Four vertical screws raise the deck of a trolley carrier, and each needs a housing round its foot bearings. Take the frame's milled floor seat as zero.

A loose steel ring, 34.94 outside, stands on the seat and reaches 15 mm. A 19.9 mm spigot under it drops into a 20 mm hole in the floor and centres it there. On it lie two angular-contact bearings, 15 x 35 x 11, up to 37 mm. Above them a 21 mm spacer runs on the shaft, and a sprocket with a 40 mm hub starts at 45 mm. The floor has four M6 threads on a 78 mm circle, in a seat 94 mm across.

Normally the screw pushes down with up to 6.7 kN, straight through the ring. With a badly placed load it pulls up instead, with as much as 3 kN. The chain adds about 1 kN sideways at 61 mm. That makes 600 housings a year.

Downward load never reaches this part, because the ring below the bearings takes it. The housing has to centre the bearings, resist the chain and hold the bearings down when the screw pulls up.

It is a flanged sleeve turned from C45. The 35 mm bore runs up to 37.2 mm and fits over both the ring and the bearings, so they line up by themselves. Above it a lip closes to 28 mm, wide enough for the turning spacer. The lip stands 0.2 mm clear, so the bearings stay seated on the ring under normal load. In an upward pull, 3 kN shears 4.8 mm of lip round a 35 mm circle, about 6 MPa.

The body is 50 across with 7.5 mm walls and ends at 42 mm, 3 below the sprocket. The flange is 92 x 9 and spreads the chain's tipping force over four M6 on the 78 circle. The holes are drilled in a jig, and the part is blackened.

The model, in CadQuery:

```python
"""Screw housing."""

import cadquery as cq

GROUND = 30  # clearance under the floor plate
FLOOR_T = 8
FLOOR_TOP = GROUND + FLOOR_T
SPOT = 1  # depth of the seats that are milled after welding
SEAT_H = 15
SCREW_BEARING = (15, 21.4, 35, 11)
HOUSING_D, HOUSING_FLANGE, HOUSING_PCD, HOUSING_LIP = 50, (92, 9), 78, 5
SEAT_Z = FLOOR_TOP - SPOT
THRUST_Z = SEAT_Z + SEAT_H
THRUST_TOP = THRUST_Z + 2 * SCREW_BEARING[3]
CLEAR = {3: 3.4, 4: 4.5, 5: 5.5, 6: 6.6, 8: 9, 10: 11, 12: 13.5}


def turned(profile):
    """Revolves (diameter, z) about the z axis."""
    return (
        cq.Workplane("XZ")
        .polyline([(d / 2, z) for d, z in profile])
        .close()
        .revolve(360, (0, 0), (0, 1))
    )


HOUSING_H, RACE_D = THRUST_TOP + HOUSING_LIP - SEAT_Z, SCREW_BEARING[2]
RACE_TOP = HOUSING_H - HOUSING_LIP + 0.2  # the load keeps the bearings on their seat, so the lip stands just clear
HOUSING_PROFILE = [
    (RACE_D + 1.4, 0),
    (HOUSING_FLANGE[0] - 1, 0),
    (HOUSING_FLANGE[0], 0.5),
    (HOUSING_FLANGE[0], HOUSING_FLANGE[1] - 0.5),
    (HOUSING_FLANGE[0] - 1, HOUSING_FLANGE[1]),
    (HOUSING_D, HOUSING_FLANGE[1]),
    (HOUSING_D, HOUSING_H - 1),
    (HOUSING_D - 2, HOUSING_H),
    (28, HOUSING_H),
    (28, RACE_TOP),
    (RACE_D, RACE_TOP),
    (RACE_D, 0.7),
]


def make_screw_housing():
    return (
        turned(HOUSING_PROFILE)
        .faces("<Z")
        .workplane(origin=(0, 0, 0))
        .polarArray(HOUSING_PCD / 2, 45, 360, 4)
        .hole(CLEAR[6])
    )


result = make_screw_housing()
```
